On a robot's shoulder, this hollow trunnion carries the upper arm's second bearing and lets the cables through along the axis. Measured inward from the outer face of the shoulder's cheek, it passes a 95 mm bore in a 7 mm wall with six M4 threads on a 104 mm circle, and enters a 6818 bearing (90 × 115 × 13 mm) that lies from 8.5 to 21.5 mm; an 84 mm plastic liner snaps into it with an 85.4 mm barb between 19.3 and 21.5 mm. The arm is already located by its reducer on the far side, the cheek's bore may lie 0.2 mm off that axis, and driving the arm into its stop puts 3.2 kN across the bearing; 1,200 a year.

The reducer fixes the arm's position, so this hub must follow the bearing, not the cheek. I make its pilot 94.6 mm in the 95 mm bore. It can shift 0.2 mm each way, is centred by the bearing, and is then clamped by six M4 screws through a 4 mm flange. The journal is 0.015 mm under 90, so the inner ring slides and can't load the reducer along the axis.

It is turned from C45. The bore is 84 mm for the liner, with an 85.6 mm counterbore over the last 2.5 mm where the barb springs out. That leaves a 3 mm journal wall, and 2.2 mm at the counterbore. With 3.2 kN acting 15 mm from the flange, the 3 mm ring sees about 3 MPa in bending and 8 MPa in shear.

The clamping is the weak point. Six screws at about 3.4 kN and friction of 0.15 would hold only 3.1 kN, so a hard drive into the stop could shift the hub, and it would have to be centred again. I therefore set the screws at class 10.9 and 3 N m: at about 4 kN each they hold 3.6 kN, against the stop's 3.2 kN. Flange and cheek are wiped free of oil before they are clamped, because with friction under 0.13 the hub could still shift.

The part in CadQuery (millimetres):

```python
"""Shoulder hub."""

import cadquery as cq

LEAD_IN = 0.5
CLEARANCE = {3: 3.4, 4: 4.5, 5: 5.5, 6: 6.6, 8: 9}
RING_SLIDE = 0.015
BEARING_FLOAT = 0.3
BEARINGS = {"6818": (90, 115, 13), "6812": (60, 78, 10), "6809": (45, 58, 7), "688": (8, 16, 5)}  # bore, outside, width
CHEEK_IN = 62.5
CHEEK_WALL = 69.5
SHOULDER_HUB = (95, 84, 113, 104)  # pilot, bore, flange, bolt circle
SHOULDER_BARB = 1.4
HUB_FLANGE, HUB_FLOAT = 4, 0.2  # the flange's thickness, and how far the hub can shift each way before it is clamped
ARM_HALF = 61


def make_shoulder_hub():
    """A hollow trunnion: flange below z = 0, pilot through the cheek, g6 journal. The reducer locates the link, so the inner ring slides on it"""
    pilot, bore, flange, bolt_circle = SHOULDER_HUB
    journal, _, width = BEARINGS["6818"]
    wall, gap, counterbore = CHEEK_WALL - CHEEK_IN, CHEEK_IN - ARM_HALF, 2.5
    seat, end = wall + gap - BEARING_FLOAT, wall + gap + width

    flange_r = flange / 2
    pilot_r = pilot / 2 - HUB_FLOAT
    shoulder_r = (journal + 3) / 2
    journal_r = (journal - RING_SLIDE) / 2
    bore_r = bore / 2
    counterbore_r = (bore + SHOULDER_BARB + 0.2) / 2

    # The corners (radius, z), with every outer corner broken
    outside = [
        (flange_r - LEAD_IN, -HUB_FLANGE),
        (flange_r, -HUB_FLANGE + LEAD_IN),
        (flange_r, -LEAD_IN),
        (flange_r - LEAD_IN, 0),
        (pilot_r, 0),
        (pilot_r, wall - 1 - LEAD_IN),
        (pilot_r - LEAD_IN, wall - 1),
        (shoulder_r, wall - 1),
        (shoulder_r, seat - LEAD_IN),
        (shoulder_r - LEAD_IN, seat),
        (journal_r, seat),
        (journal_r, end - LEAD_IN),
        (journal_r - LEAD_IN, end),
    ]
    inside = [
        (bore_r + LEAD_IN, -HUB_FLANGE),
        (bore_r, -HUB_FLANGE + LEAD_IN),
        (bore_r, end - counterbore - LEAD_IN),
        (bore_r + LEAD_IN, end - counterbore),
        (counterbore_r, end - counterbore),
        (counterbore_r, end - LEAD_IN),
        (counterbore_r + LEAD_IN, end),
    ]
    hub = cq.Workplane("XZ").polyline(outside + inside[::-1]).close().revolve(360, (0, 0, 0), (0, 1, 0))

    # The six M4 screws are of class 10.9, tightened to 3 N m on oil-free faces: they hold 3.6 kN against the stop's 3.2
    screws = (
        cq.Workplane("XY", origin=(0, 0, -HUB_FLANGE))
        .polarArray(bolt_circle / 2, 0, 360, 6)
        .circle(CLEARANCE[4] / 2)
        .extrude(HUB_FLANGE + 0.3)
    )
    return hub.cut(screws)


result = make_shoulder_hub()
```
